A clear cover stands on the flat top of a mower's chassis lid and shuts a lamp display into the sealed room. Design the seal between the two.

Datum: the cover's centre, on the lid's top face. The cover's wall is 2 mm thick and measures 132 × 174 mm outside, with corners rounded by about 6 mm. Its foot stops 2 mm above the lid. Four bosses of 8.2 mm diameter stand on the lid at (±52, ±78) and fix that gap. Screws in these bosses pull the cover down.

The joint sees rain, hose jets (IP45) and frost, and it is opened only for repair. The order is 60,000 a year.

The gap is fixed at 2 mm, so the seal has to fill it softly without bending the cover's wall between the screws. Closed-cell EPDM foam does that and soaks up no water. At 3 mm thick it is squeezed by a third.

The ring is cut from sheet on a steel-rule die, which needs no mould. It measures 135 × 177 mm outside and 125 × 167 mm inside. The strip is therefore 5 mm wide and stands out 1.5 mm on both sides of the 2 mm wall, so the wall still lands on foam when the ring is laid a little off.

The inner edge passes the bosses with 1.4 mm to spare. They stand on the lid itself, and not on foam.

The part in OpenSCAD (millimetres):

```openscad
// Matrix gasket. The cover's centre lies at x = -152, y = 0, and the lid's top face at z = 0.

$fn = 96;

MATRIX_X = -152;
COVER_SIZE = [132, 174];
FOAM_T = 3;
BLEND = 6;

function unit(v) = v / norm(v);

// A closed outline with parabolic blends. Each corner is rounded from so far before it to so far after it.
function outline(points, blend) =
    let (n = len(points), steps = $fn / 4)
    [for (k = [0 : n - 1])
        let (
            p = points[k],
            before = unit(points[(k + n - 1) % n] - p),
            after = unit(points[(k + 1) % n] - p)
        )
        for (i = [0 : steps])
            let (t = i / steps)
            p + blend * (pow(1 - t, 2) * before + pow(t, 2) * after)];

// The cover's plan with each side moved inward.
function cover_plan(by = 0) =
    let (x = COVER_SIZE[0] / 2 - by, y = COVER_SIZE[1] / 2 - by)
    [[MATRIX_X - x, -y], [MATRIX_X + x, -y], [MATRIX_X + x, y], [MATRIX_X - x, y]];

// Closed-cell EPDM, which the wall on it squeezes by a third.
module foam_gasket(outer, inner, blend) {
    linear_extrude(height = FOAM_T)
        difference() {
            polygon(outline(outer, blend));
            polygon(outline(inner, blend));
        }
}

foam_gasket(cover_plan(-1.5), cover_plan(3.5), BLEND);
```
